Spilt paraffin from a warm work plate drips into a drawer, whose floor and sides are wanted here, 300 a year; it must hold at least 0.8 L, pull right out and go back in without being aimed, and stand scraping, ethanol and wax remover. It slides in a tunnel 128.8 mm wide, 46.4 high and 270 deep from the front panel's inner face, on two runners 4 high and 10 wide, 45 either side of the middle, that begin 5 behind that face. The front panel, 143 x 52, and a lower back wall are welded on, and a warm hood 92 wide hangs into the tunnel to 44.5 above its floor, from 130 to 260 behind the panel, so that only the pan's sides may stand higher than it.

The pan needs volume in a low tunnel and an easy way back in. It is 1.2 mm stainless 304, laser cut, folded to a trough and polished once welded. It needs no coating that a scraper could damage.

Inside it is 124 wide and 40 deep. With the sheet and the runners, that leaves 1.2 of play at each side and above. The sides rise 0.7 past the hood's underside, but stand 16 outside it. With a back wall 36 high set 3 inside the end, it holds 124 x 240.8 x 36 = 1.07 L.

Three tabs at the rear, one on the floor and one on each side, turn inward by 25° over 15. Their tips lie 15 x sin 25° = 6.3 inside the pan's outline. A square end would have to be aimed to 1.2; these tips find the opening, and the floor's tab rides up on the 4 high runners. The bottom bends have 2.4 inside radius.

The part in OpenSCAD (millimetres):

```openscad
// Drawer pan. Three tabs, turned in behind the back wall, lead it into its opening.
// x runs rearward from the middle of its length, z up from the sides' upper edge:
// the front panel's inner face lies at x = -122.5, the tunnel's floor at z = -45.2.

$fn = 96;

DRAWER_T = 1.2;
DRAWER_W = 124;
DRAWER_H = 40;
DRAWER_L = 245;
LEAD_L = 15;
LEAD_ANGLE = 25;

wall = DRAWER_W / 2 + DRAWER_T;
eps = 0.01;

function arc(c, r, a, b, steps = 8) =
    [for (i = [0:steps]) c + r * [cos(a + (b - a) * i / steps), sin(a + (b - a) * i / steps)]];

// Section of a tab: 2 mm straight on, then bent to the left by the lead angle.
module folded(t, r) {
    bend = [2 - (r + t) * tan(LEAD_ANGLE / 2), r + t];
    tip = [2 + LEAD_L * cos(LEAD_ANGLE), LEAD_L * sin(LEAD_ANGLE)];
    polygon(concat(
        [[-eps, 0]],
        arc(bend, r + t, -90, LEAD_ANGLE - 90),
        [tip, tip + t * [-sin(LEAD_ANGLE), cos(LEAD_ANGLE)]],
        arc(bend, r, LEAD_ANGLE - 90, -90),
        [[-eps, t]]
    ));
}

// A box section from z = top down to -depth, with round lower corners.
module outline(span, depth, r, top = 0) {
    hull() {
        for (side = [-1, 1])
            translate([side * (span / 2 - r), r - depth])
                circle(r);
        translate([-span / 2, -1])
            square([span, 1 + top]);
    }
}

// Floor and two walls, by their inside sizes, hanging from z = 0.
module trough(length, span, depth, t, r) {
    rotate([90, 0, 90])
        linear_extrude(height = length, center = true)
            difference() {
                outline(span + 2 * t, depth + t, r + t);
                outline(span, depth, r, top = 1);
            }
}

union() {
    trough(DRAWER_L, DRAWER_W, DRAWER_H, t = DRAWER_T, r = 2 * DRAWER_T);
    // turn, y, z, wide
    for (tab = [
        [90, 0, -DRAWER_H - DRAWER_T, DRAWER_W - 20],
        [0, -wall, -15, 30],
        [180, wall, -15, 30]
    ])
        translate([DRAWER_L / 2, tab[1], tab[2]])
            rotate([tab[0], 0, 0])
                linear_extrude(height = tab[3], center = true)
                    folded(DRAWER_T, DRAWER_T);
}
```
